Please design the rear corner post of a floor-standing assembly machine. There are two a machine, 120 a year, and one part must serve left and right.

Heights are from the post's lower end. Rails of 40 x 40 mm, each with an M8 thread in the middle of its end, butt against the post. Across the machine they are centred at 20, 600 and 1,730 mm. Front to back they are at the same three heights. On the left post only, a shelf arm of the same section meets the outer face at 340 mm. A roof sheet lies level with the top of the highest rails. A foot plate is held against the lower end by one M8 screw on the axis.

Door hinges, panel blocks and catches are placed along the post during assembly, so they need a hold at any height. If the machine rocks on two feet, one post carries about 1,030 N. Dry indoor use.

Hinges and blocks at any height call for a continuous slot, so I use anodised 40 x 40 T-slot profile, which also matches the rails. The highest rails are centred at 1,730 and are 40 high, so the post is sawn at 1,750 mm.

Each rail carries an M8 button screw in its end, and the screw's head slides into the post's slot. The key must reach that head from the opposite side, so 6.5 mm holes go through the core at every joint: at 20, 340, 600 and 1,730 mm across the machine, and at 20, 600 and 1,730 mm front to back. Both posts get the hole at 340, though only the left one uses it. That keeps one part and one drilling jig.

The core is tapped M8, 16 deep, at the lower end for the foot plate. Strength isn't the question: where the key holes cross, 1,030 N on about 600 mm² is 1.7 MPa.

CAD program (FreeCAD, mm):

```python
"""Rear post."""

import FreeCAD as App
import Part
from FreeCAD import Vector

UP = Vector(0, 0, 1)
RIGHT = Vector(1, 0, 0)
BACK = Vector(0, 1, 0)
SIDES = (-1, 1)


def corners(x, y, about=(0, 0)):
    return [(about[0] + i * x, about[1] + j * y) for i in SIDES for j in SIDES]


PROFILE = 40  # T-slot profile 40 x 40, slot 8
HALF = PROFILE / 2
MOUTH, LIP, SLOT_WIDE, SLOT_SHOULDER, SLOT_DEEP = 8.2, 4.3, 20.5, 8, 12.3
RECESS_WIDE, RECESS_DEEP = 11, 1
CORE, CORE_HALF, EDGE_R, VOID, SKIN = 6.8, HALF - SLOT_DEEP, 3, 5, 2
KEY_HOLE = 6.5
HEIGHT = 1820
FLOOR_GAP, BASE_TOP = 70, 690
TOP_Z = BASE_TOP - HALF
ROOF_Z = HEIGHT - HALF
REAR_POST_L = HEIGHT - FLOOR_GAP
SHELF_TOP = 430
SHELF_Z = SHELF_TOP - HALF


def key_holes(heights, along):
    return [Part.makeCylinder(KEY_HOLE / 2, 2 * CORE_HALF, Vector(0, 0, z) - along * CORE_HALF, along) for z in heights]


RAIL_HEIGHTS = [HALF, TOP_Z - FLOOR_GAP]
# M8, 16 deep; the core is already the size of its tapping drill
FOOT_THREAD = Part.makeCylinder(8 / 2, 16)
LEG_HOLES = key_holes([*RAIL_HEIGHTS, SHELF_Z - FLOOR_GAP], RIGHT) + key_holes(RAIL_HEIGHTS, BACK)
REAR_POST_HOLES = [*LEG_HOLES, *key_holes([ROOF_Z - FLOOR_GAP], RIGHT), *key_holes([ROOF_Z - FLOOR_GAP], BACK), FOOT_THREAD]


def t_slot(length, x=0, face=HALF):
    """One slot, open toward +y."""
    half = [
        (RECESS_WIDE / 2, 0),
        (RECESS_WIDE / 2, RECESS_DEEP),
        (MOUTH / 2, RECESS_DEEP),
        (MOUTH / 2, LIP),
        (SLOT_WIDE / 2, LIP),
        (SLOT_WIDE / 2, SLOT_SHOULDER),
        (SLOT_WIDE / 2 - SLOT_DEEP + SLOT_SHOULDER, SLOT_DEEP),
    ]
    points = [Vector(x + u, face - v, 0) for u, v in half] + [Vector(x - u, face - v, 0) for u, v in half[::-1]]
    return Part.Face(Part.makePolygon(points + points[:1])).extrude(UP * length)


def square_profile(length):
    bar = Part.makeBox(PROFILE, PROFILE, length, Vector(-HALF, -HALF, 0))
    bar = bar.makeFillet(EDGE_R, [e for e in bar.Edges if abs(e.CenterOfMass.z - length / 2) < 0.01])
    slot = t_slot(length)
    for i in range(4):
        bar = bar.cut(slot.rotated(Vector(0, 0, 0), UP, 90 * i))
    for x, y in corners(HALF - SKIN - VOID / 2, HALF - SKIN - VOID / 2):
        bar = bar.cut(Part.makeBox(VOID, VOID, length, Vector(x - VOID / 2, y - VOID / 2, 0)))
    return bar.cut(Part.makeCylinder(CORE / 2, length))


part = square_profile(REAR_POST_L)
for hole in REAR_POST_HOLES:
    part = part.cut(hole)

result = part.removeSplitter()
Part.show(result)
```
